Fitters open this robot arm often, so its cover must lift straight off with the arm's own harness still plugged in. From the elbow axis and the arm's rim, it hides 60 mm square motors at 0 and 74 ahead (62 and 77 high) and a 40 mm one at 132 (94 high). A steel bracket, its top 117.5 high, rises at the rear on a 36 mm wide leg and carries a 48 mm conduit fitting on the axis with a 28.5 mm conduit, a 15 mm button at 41 and a 52 × 60 mm panel centred at 80, its face 123.5 high. At 275 ahead the tool shaft slides up through the cover with a 40 mm collar. M4 threads lie in the rim at 238 ahead, 45.5 out, and 17 behind, 44 out; M3 threads in the bracket at 25 ahead, 21 out, and 23 behind, 25 out. It needs finger-safe gaps and flame-retardant stock; 1,500 yearly.

A large, light shell with many openings, 1,500 a year, is an injection moulding: ABS V0, 2.5 mm wall, with 3° draft on the sides so that it leaves the mould upward.

The roof follows the motors: 120 mm high over the bracket, falling toward the nose. It rests on the bracket's top, where four M3 screws hold it.

Nothing but a stuck-on label is mounted on the cover. A 50 mm hole passes the conduit fitting, and a slot from it down the rear lets the conduit out sideways once the cover is raised. The bracket's leg fills that slot in use. The panel and the button look through openings of their own.

An open tube round the shaft is 42 mm inside, so the collar passes and the gap to a 20 mm shaft is 11 mm. That gap is not finger-safe when the shaft comes down: the collar sinks 38 mm into the tube with 1 mm to spare all round, and can shear a fingertip at the mouth. The cover can't prevent this, so the arm may run only inside a guard whose door stops its drives. That guard is asked of the production line's designer: closed round the arm's 700 mm reach and its tool, with the door far enough off that the shaft stands still before a hand gets to it. With the door open, the button at 41 can still release the brakes and let the shaft sink. So a self-adhesive label, 30 × 45 mm, goes on the flat slope behind the tube, centred at 195: it shows a crushed hand, and says to hold the shaft's lower end, under the arm, and keep fingers off the tube before pressing the button. A hand that held the shaft above the tube would be caught under the collar. It only warns; the shear point stays. The rim's M4 screws sit at the foot of upright flutes, where a driver reaches them from above.

The part in build123d (millimetres):

```python
"""Arm cover."""

import functools
import math
from build123d import *

OUTER_LENGTH = 275
COVER_WALL, COVER_DRAFT, COVER_TOP = 2.5, 3, 120
FLANK_PLAN, FLANK_ROOF, FLANK_BEND, FLANK_EDGE = (2, 58.5, OUTER_LENGTH, 50, 2600), ((-80, 100), (122, 100), (340, 15)), 640, 9
HUMP_PLAN, HUMP_ROOF, HUMP_BEND, HUMP_EDGE = (-4, 57, 262, 26, 9000), ((-80, COVER_TOP), (108, COVER_TOP), (310, 18)), 170, 10
COLLAR_FOOT, COLLAR_STEP, COLLAR_TOP, COLLAR_RADIUS, COLLAR_BLEND = 28, 74, 94, 23.5, 3
FLUTES = ((238, 45.5, 88, 14), (-17, 44, 110, 12))  # screw's x and y, the way it opens, width
COVER_CORNER, PAD_BLEND = COVER_WALL / 2, 0.8  # radii of the inside corners, and at the foot of the user panel's rim
FLUTE_EDGE, FLUTE_BACK = 2, 0.7  # radii of the flutes' edges, and behind them, where more would make the wall thick enough to sink
CREASE = (10, 215)  # between these the hump meets the flanks' roof steeply, and the corner is rounded
PANEL_X, PANEL_SIZE, PANEL_CORNER, PANEL_GAP, PAD_WALL, PAD_TOP = 80, (52, 60), 3, 1, 2, 121  # the user panel, and the rim that the cover has round it
LAMP_X = 41
LAMP_PAD = (21, 30)
LAMP_PAD_TOP = 123
SWIVEL_HOLE, LAMP_HOLE, HARNESS_SLOT = 50, 16.5, 38
TOP_SCREWS = ((25, 21), (-23, 25))
DOWN = (Align.CENTER, Align.CENTER, Align.MAX)
CLEAR = {2: 2.2, 3: 3.4, 4: 4.5, 5: 5.5, 8: 9}


def polar(radius, angle, centre=(0, 0)):
    return centre[0] + radius * math.cos(math.radians(angle)), centre[1] + radius * math.sin(math.radians(angle))


def both(*spots):
    """The spots on either side of the X axis."""
    return [(x, side * y) for x, y in spots for side in (1, -1)]


def oval(x0, r0, x1, r1, flank=None, inset=0.0):
    """Two round ends on the X axis, joined by tangent lines, or by tangent arcs of radius flank."""
    span, flip = x1 - x0, lambda v: Vector(v.X, -v.Y)
    if flank:
        along = ((flank - r0) ** 2 - (flank - r1) ** 2 + span ** 2) / (2 * span)
        centre = Vector(x0 + along, -math.sqrt((flank - r0) ** 2 - along ** 2))
        back, front = ((Vector(x, 0) - centre).normalized() for x in (x0, x1))
        p, m, q = (centre + way * (flank - inset) for way in (back, (back + front).normalized(), front))
        sides = Edge.make_three_point_arc(q, m, p), Edge.make_three_point_arc(flip(p), flip(m), flip(q))
    else:
        way = Vector(*polar(1, math.degrees(math.acos((r0 - r1) / span))))
        p, q = Vector(x0, 0) + way * (r0 - inset), Vector(x1, 0) + way * (r1 - inset)
        sides = Edge.make_line(q, p), Edge.make_line(flip(p), flip(q))
    ends = Edge.make_three_point_arc(p, (x0 - r0 + inset, 0), flip(p)), Edge.make_three_point_arc(flip(q), (x1 + r1 - inset, 0), q)
    return Face(Wire([sides[0], ends[0], sides[1], ends[1]]))


def slab(plan, z0, z1, draft=0.0):
    """The plan at z0, carried to z1; it narrows on the way by the draft."""
    with BuildPart(mode=Mode.PRIVATE) as block:
        extrude(Pos(0, 0, z0) * plan, abs(z1 - z0), dir=(0, 0, 1), taper=draft)
    return block.part if z1 > z0 else block.part.mirror(Plane.XY.offset(z0))


def lean(height, draft):
    return height * math.tan(math.radians(draft))


def turned(*outline):
    """A body of revolution about Z, from radii and heights."""
    section = Face(Wire.make_polygon([(r, 0, z) for r, z in outline]))
    return Solid.revolve(section, 360, Axis.Z)


def level(part, z):
    return part.edges().filter_by(lambda e: abs(e.bounding_box().min.Z - z) + abs(e.bounding_box().max.Z - z) < 0.01)


QUILL_AT = (OUTER_LENGTH, 0)
FLUTE_SPOTS = both(*[flute[:2] for flute in FLUTES])


def cover_dome(plan, roof, bend, edge, inset):
    with BuildPart(mode=Mode.PRIVATE) as form:
        add(slab(oval(*plan, inset), 0, COVER_TOP + 10, COVER_DRAFT))
        with BuildSketch(Plane.XZ):
            with BuildLine():
                FilletPolyline(*roof, radius=bend)
                Polyline(roof[-1], (roof[-1][0], -40), (roof[0][0], -40), roof[0])
            make_face()
            if inset:
                offset(amount=-inset, kind=Kind.INTERSECTION)
        extrude(amount=80, both=True, mode=Mode.INTERSECT)
        fillet([e for e in form.edges() if e.bounding_box().min.Z > 1 and e.geom_type != GeomType.LINE], edge - inset)
    return form.part


def cover_body(inset):
    """The flanks and the hump; outside, the crease between them is rounded."""
    with BuildPart(mode=Mode.PRIVATE) as body:
        add(cover_dome(FLANK_PLAN, FLANK_ROOF, FLANK_BEND, FLANK_EDGE, inset))
        add(cover_dome(HUMP_PLAN, HUMP_ROOF, HUMP_BEND, HUMP_EDGE, inset))
        if not inset:
            crease, (start, end) = body.edges(Select.NEW), (Plane.YZ.offset(x) for x in CREASE)
            ends = [body.part.split(start, Keep.BOTTOM), body.part.split(end)]
            split(bisect_by=start)
            split(bisect_by=end, keep=Keep.BOTTOM)
            fillet(body.edges().filter_by(lambda e: min(line.distance_to(e @ 0.5) for line in crease) < 0.01), COVER_CORNER)
            add(ends)
    return body.part


@functools.cache
def cover_form(inset):
    """The cover's outside, or with the wall as inset the room in it."""
    with BuildPart(mode=Mode.PRIVATE) as form:
        add(cover_body(inset))
        r = COLLAR_RADIUS - inset
        step = [(r + 1.5, COLLAR_STEP), (r + 0.5, COLLAR_STEP + (4 if inset else 1))]
        add(Pos(*QUILL_AT) * turned((0, 1), (COLLAR_FOOT - inset, 1), *step, (r, COLLAR_TOP), (0, COLLAR_TOP)))
        fillet(form.edges(Select.NEW), COLLAR_BLEND + inset)
        with BuildSketch(mode=Mode.PRIVATE) as pad:
            with Locations((PANEL_X, 0)):
                RectangleRounded(*PANEL_SIZE, PANEL_CORNER)
            offset(amount=PANEL_GAP if inset else PANEL_GAP + PAD_WALL)
        add(slab(pad.face(), PAD_TOP, PAD_TOP - 16, -COVER_DRAFT))
        if not inset:
            fillet(form.edges(Select.NEW), PAD_BLEND)
        with BuildSketch(mode=Mode.PRIVATE) as pad:
            with Locations((LAMP_X, 0)):
                RectangleRounded(LAMP_PAD[0] - 1.6 * inset, LAMP_PAD[1] - 2 * inset, 4 - inset)
        add(slab(pad.face(), LAMP_PAD_TOP - inset, COVER_TOP - 5, -COVER_DRAFT))
        for x, y, way, width in FLUTES:
            with BuildSketch(mode=Mode.PRIVATE) as flute:
                with Locations(polar(15, way, (x, y))):
                    SlotCenterToCenter(30, width + 2 * inset, rotation=way)
            cutter = slab(flute.face(), COVER_WALL - inset, COVER_TOP + 10, -1)
            add([cutter, cutter.mirror(Plane.XZ)], mode=Mode.SUBTRACT)
            fillet(form.edges(Select.NEW).filter_by(lambda e: e.bounding_box().max.Z > COVER_WALL + 1), FLUTE_BACK if inset else FLUTE_EDGE)
        if not inset:
            flute_walls = form.faces().filter_by(lambda f: abs(f.bounding_box().min.Z - COVER_WALL) < 0.1 and f.bounding_box().size.Z > 1)
            fillet(level(form, COVER_WALL).filter_by(lambda e: e in flute_walls.edges()), COVER_CORNER)
    return form.part


@functools.cache
def cover_openings():
    """Holes, and the slot for the harness bracket."""
    with BuildPart(mode=Mode.PRIVATE) as cuts:
        with BuildSketch(Plane.YZ):
            half = HARNESS_SLOT / 2
            Polygon((-half, -1), (half, -1), (half + lean(130, 0.7), 130), (-half - lean(130, 0.7), 130), align=None)
        extrude(amount=-70)
        for spots, d, z in (([(0, 0)], SWIVEL_HOLE, COVER_TOP), ([(LAMP_X, 0)], LAMP_HOLE, LAMP_PAD_TOP), (both(*TOP_SCREWS), CLEAR[4], COVER_TOP), (FLUTE_SPOTS, CLEAR[4], COVER_WALL)):
            with Locations(*[(x, y, z + 1) for x, y in spots]):
                Cone(d / 2, d / 2 + 0.1, COVER_WALL + 2, align=DOWN)
    return cuts.part


# The warning label, 30 wide and 45 long, is stuck on the hump's flat slope behind the tube, centred at x = 195
with BuildPart() as cover:
    add(cover_form(0))
    add(cover_form(COVER_WALL), mode=Mode.SUBTRACT)
    add(cover_openings(), mode=Mode.SUBTRACT)

result = cover.part
```
